A wheel gripper hangs under a mast from one M12 bolt. You design the male half of that joint, on the mast's side.

Take the bolt's axis as datum. Above it, 49 mm up, is the underside of an 80 mm square steel flange, to which your piece is fixed for good. Four nuts under the flange, 13 mm across flats, sit at 29 mm from the middle both ways. The fork below has 22 mm between its cheeks, of which a picked shim, 40 mm across, takes about 1 mm on each side. The fork's floor lies 22 mm below the bolt.

Gripper and payload weigh 112 kg together. The fitter also turns the load through this joint, with up to 60 N at 0.45 m from the mast. There mustn't be any rattle.

Workshop air, painted assembly, 150 pieces a year.

The hanging load is 1.1 kN, which is little: on a 12 mm bolt in 20 mm of plate it presses with 4.6 MPa. What sizes this piece is the twist of 27 N m and the wish for a joint without play.

The fork less its two shims leaves 20 mm, so I use 20 mm S235 plate. It is laser-cut to a simple upright, 45 mm wide and 69 high. That width backs the shims' whole faces, so the twist goes into the cheeks as a pair of forces and not into the bolt.

The plate ends 20 mm below the bolt, 2 mm clear of the fork's floor, and its lower corners are rounded to 8 mm. The bolt's hole is drilled to 12.5 mm. The top edge is welded under the flange, well inside the four nuts, and the two are painted together.

The model, in build123d:

```python
"""Clevis tongue, drawn upside down: y points down from the bolt's axis to the fork's floor, and z = 0 on one face of the plate."""

from build123d import *

PIVOT_HOLE = 12.5
MAST_FOOT = -870
MAST_PLATE_T = 8
FOOT_SPACER_T = 15
CLEVIS_HEAD_Z = MAST_FOOT - 2 * MAST_PLATE_T - FOOT_SPACER_T
CLEVIS_Z = -950
CLEVIS_TONGUE_T = 20
COLLAR_Z = -1009
COLLAR_H = 27
HANGER_TRAVEL = 2
CLEVIS_FLOOR = COLLAR_Z + COLLAR_H + HANGER_TRAVEL + MAST_PLATE_T


def outline(points, plane=Plane.XY):
    """A polygon; a third number rounds that corner."""
    with BuildSketch(plane, mode=Mode.PRIVATE) as sketch:
        Polygon(*[p[:2] for p in points], align=None)
        for x, y, radius in (p for p in points if len(p) == 3):
            fillet(sketch.vertices().sort_by_distance((x, y, 0))[0], radius)
    return sketch.sketch


def through(points, d):
    """Holes along z right through the piece."""
    with Locations(*points):
        Hole(d / 2)


width = 45
foot = CLEVIS_HEAD_Z - CLEVIS_Z
top = CLEVIS_Z - CLEVIS_FLOOR - 2
radius = 8
t = CLEVIS_TONGUE_T
hole = PIVOT_HOLE

with BuildPart() as piece:
    extrude(outline([(-width / 2, -foot), (width / 2, -foot), (width / 2, top, radius), (-width / 2, top, radius)]), t)
    through([(0, 0)], hole)

result = piece.part
```
